We need the red cover for the light strip on the left flank of a floor-cleaning robot. It goes on the curved skin of the side panel, just under the edge of the upper shell, which stands 4 mm proud of that panel. With y running rearward and z up from the floor, the shell's edge passes (-151, 217), (-132, 344), (-65, 441), (45, 493) and (190, 547) mm. The strip starts at the sensor slot, whose top is at z = 217. At the rear it meets the next lens on a slanted joint, from y = 197 at the upper edge to y = 217 at the lower. Under it lies LED tape 8 mm wide and 1.6 mm thick. Trolleys and shelves will scrape it. 2,000 a year.

The lens has to follow a curve of about 530 mm across a doubly curved panel, pass red light and survive knocks. Moulded polycarbonate does all three, and 2,000 a year carries the mould.

The section is an arch about 23 mm wide, set 1 mm below the shell's edge. Its crown is 5.5 mm high, 1.5 mm above the shell, so the strip shows from ahead and behind. The wall is 2.5 mm at the crown, which leaves 3 mm inside for the 1.6 mm tape. Each long edge ends in a flat foot, 12 % of the width or nearly 3 mm, for the glue; the lens stands off the panel by a glue line of 0.17 mm.

Every arch rises straight out sideways from the machine, not square to the local skin. The whole strip therefore leaves the mould in one direction without slides. The rear end is skewed gradually to meet the slanted joint.

The model, in CadQuery:

```python
"""Left side lens."""

import math
import cadquery as cq


def set_off(points, by):
    """An open row of points, moved square to itself, to the left of its run."""
    out = []
    for k, (u, v) in enumerate(points):
        (u0, v0), (u1, v1) = points[max(k - 1, 0)], points[min(k + 1, len(points) - 1)]
        run = math.hypot(u1 - u0, v1 - v0)
        out.append((u - by * (v1 - v0) / run, v + by * (u1 - u0) / run))
    return out


def resampled(points, count):
    """Evenly spaced points on a smooth curve through the given ones."""
    curve = cq.Edge.makeSpline([cq.Vector(*p) for p in points])
    return [curve.positionAt(k / (count - 1)).toTuple()[: len(points[0])] for k in range(count)]


HULL = [(178, -289, 345, 286.5, 22, 2.5, 4.1), (490, -251, 322, 247, 38, 2.65, 3.95), (800, -190, 290, 194, 54, 2.7, 3.85)]
SLOT_Z = 217  # top of the lidar slot
LIGHT_LINE = [(-155, 170), (-151, 217), (-147, 260), (-141, 302), (-132, 344), (-118, 381), (-96, 413), (-65, 441), (-20, 466), (45, 493), (119, 521), (190, 547), (260, 571), (390, 607)]
LIGHT_W, LIGHT_H = 24, 5.5  # the red lens: from the shell's edge to the lens's lower edge, and its crown


def hull_row(z):
    """The outline's sizes at any height, on a parabola through the three rows."""
    weights = [math.prod((z - b[0]) / (a[0] - b[0]) for b in HULL if b is not a) for a in HULL]
    return [sum(w * row[k] for w, row in zip(weights, HULL)) for k in range(1, 7)]


def outside_oval(x, y, front, rear, half, widest, full_front, full_rear):
    """How far a point lies outside an egg-shaped outline."""
    long, n = (widest - front, full_front) if y < widest else (rear - widest, full_rear)
    u, v = abs(x) / half, abs(y - widest) / long
    size = (u**n + v**n) ** (1 / n)
    return (size - 1) / math.hypot((u / size) ** (n - 1) / half, (v / size) ** (n - 1) / long)


def outside_hull(x, y, z):
    return outside_oval(x, y, *hull_row(z))


def reach(miss, far=420.0):
    """The distance, under far, at which miss() turns positive."""
    near = 1.0
    for _ in range(22):
        middle = (near + far) / 2
        near, far = (near, middle) if miss(middle) > 0 else (middle, far)
    return middle


def on_skin(y, z, out=0.0):
    """The point on the left skin, set out by out, that has the given y and z."""
    return cq.Vector(reach(lambda r: outside_hull(r, y, z) - out), y, z)


def skin_normal(point):
    """The way out of the hull at a point."""
    steps = (cq.Vector(1, 0, 0), cq.Vector(0, 1, 0), cq.Vector(0, 0, 1))
    return cq.Vector(*(outside_hull(*(point + step).toTuple()) - outside_hull(*(point - step).toTuple()) for step in steps)).normalized()


LENS_WALL, LENS_FOOT, LENS_DRAW = 2.5, 0.12, cq.Vector(1, 0, 0)
LENS_BOND = 0.17  # the glue line
LENS_ENDS = (197, 217)  # y of the side lens's slanted end, at its upper and lower edge
LENS_TOP, LENS_LOW = (resampled(set_off(LIGHT_LINE, -by), 241) for by in (1, LIGHT_W))


def lens_feet():
    """Pairs of points on the dark panels, at the lens's upper and lower edge."""
    nearest = lambda row, axis, at: min(range(len(row)), key=lambda k: abs(row[k][axis] - at))
    first, square, rows = nearest(LENS_LOW, 1, SLOT_Z + 2), nearest(LENS_TOP, 0, LENS_ENDS[0]), []
    for row, end in zip((LENS_TOP, LENS_LOW), LENS_ENDS):
        line, skew = cq.Edge.makeSpline([cq.Vector(*p) for p in row[::4]]), nearest(row, 0, end) - square
        shares = [(first + (square - first) * k / 21 + skew * (k / 21) ** 4) / (len(row) - 1) for k in range(22)]
        rows.append([on_skin(*line.positionAt(share).toTuple()[:2], LENS_BOND) for share in shares])
    return list(zip(*rows))


def lens_section(top, low, outer, inner):
    """An arch between two crowns."""
    normal = skin_normal(top)

    def at(share, height):
        return top + (low - top) * share + LENS_DRAW * (height / LENS_DRAW.dot(normal))

    def arch(share, height):
        return cq.Edge.makeBezier([at(share, 0), at(share + 0.06, height * 4 / 3), at(0.94 - share, height * 4 / 3), at(1 - share, 0)])

    return cq.Wire.assembleEdges([
        arch(0, outer),
        cq.Edge.makeLine(at(1, 0), at(1 - LENS_FOOT, 0)),
        arch(LENS_FOOT, inner),
        cq.Edge.makeLine(at(LENS_FOOT, 0), at(0, 0)),
    ])


sections = [lens_section(top, low, LIGHT_H, LIGHT_H - LENS_WALL) for top, low in lens_feet()]
result = cq.Workplane(obj=cq.Solid.makeLoft(sections))
```
